- Holds back one tote on a sloping roller lane until a shaft turns and lowers it.
- Datum: axis of the shaft, a 20 mm steel tube; x points down the lane, z square to it.
- Tote: plastic, friction up to 0.5. It rests against this part at x = 70, and its bottom runs on rollers whose tops are at z = 37.
- The shaft turns 15° to release. This part must then be below the rollers.
- The tote's own push should help it down, never hold it up.
- Load: 300 N along x at z = 45, when a full 15 kg tote arrives.
- It is fixed to the shaft for good, at a set angle.
- Indoors; 800 a year.

The force lies in one plane, so the finger is a flat 6 mm plate of S235, laser-cut and welded to the shaft through a 20.2 mm hole. A jig sets its angle.

It reaches under the tote and rises to z = 52, which is 15 mm above the rollers. After 15° of turn its highest corner is at about z = 32, 5 mm below them.

The face leans back by 4°. The tote's push then turns the finger down even against friction of 0.62 at roller height; an upright face would jam at 37/70 = 0.53.

The upright part is 12.5 mm wide at its root. With 300 N acting 15 mm higher, the stress is 4,500 / (6 x 12.5²/6) = 29 MPa. An arrival harder than the stated 300 N would raise this in proportion.

The part in build123d (millimetres):

```python
"""Stop finger, drawn flat: y here is the brief's z, and z runs along the shaft. Stands 15 above the rollers in front of the tote, and drops 5 below them. Its face leans back, so that the tote cannot hold it up by friction"""

from math import radians, tan
from build123d import *

ROLLER_TOP = 37
STOP_D = 20
FINGER_REACH = 70
FINGER_TOP = 52
FINGER_LEAN = 4
LEVER_T = 6
Z = Vector(0, 0, 1)
DOWN = (Align.CENTER, Align.CENTER, Align.MAX)


def holes(places, d, plane=Plane.XY, depth=None):
    """Round holes square to a plane: right through, or to a depth below it."""
    with Locations(plane), Locations(*places):
        if depth is None:
            Cylinder(d / 2, 1500, mode=Mode.SUBTRACT)
        else:
            Cylinder(d / 2, depth, align=DOWN, mode=Mode.SUBTRACT)


def rounded(corners, radius):
    """A face through corners, each rounded."""
    with BuildSketch() as sketch:
        Polygon(*corners, align=None)
        fillet(sketch.vertices(), radius)
    return sketch.sketch


LEVER_HUB, LEVER_BORE = 15, STOP_D + 0.2


def lever(corners):
    """A plate that is welded on the stop shaft: its hub, and the corners of its arm."""
    h = LEVER_HUB
    outline = rounded([(-7, h), (-h, 7), (-h, -7), (-7, -h), *corners], 2)
    with BuildPart() as part:
        extrude(outline, LEVER_T, dir=Z)
        holes([(0, 0)], LEVER_BORE)
    return part.part


def finger_face(height):
    return (FINGER_REACH + (height - ROLLER_TOP) * tan(radians(FINGER_LEAN)), height)


tip = FINGER_REACH + 12

result = lever([(10, -LEVER_HUB), (tip, 18), (tip, FINGER_TOP), finger_face(FINGER_TOP), finger_face(30), (14, LEVER_HUB)])
```
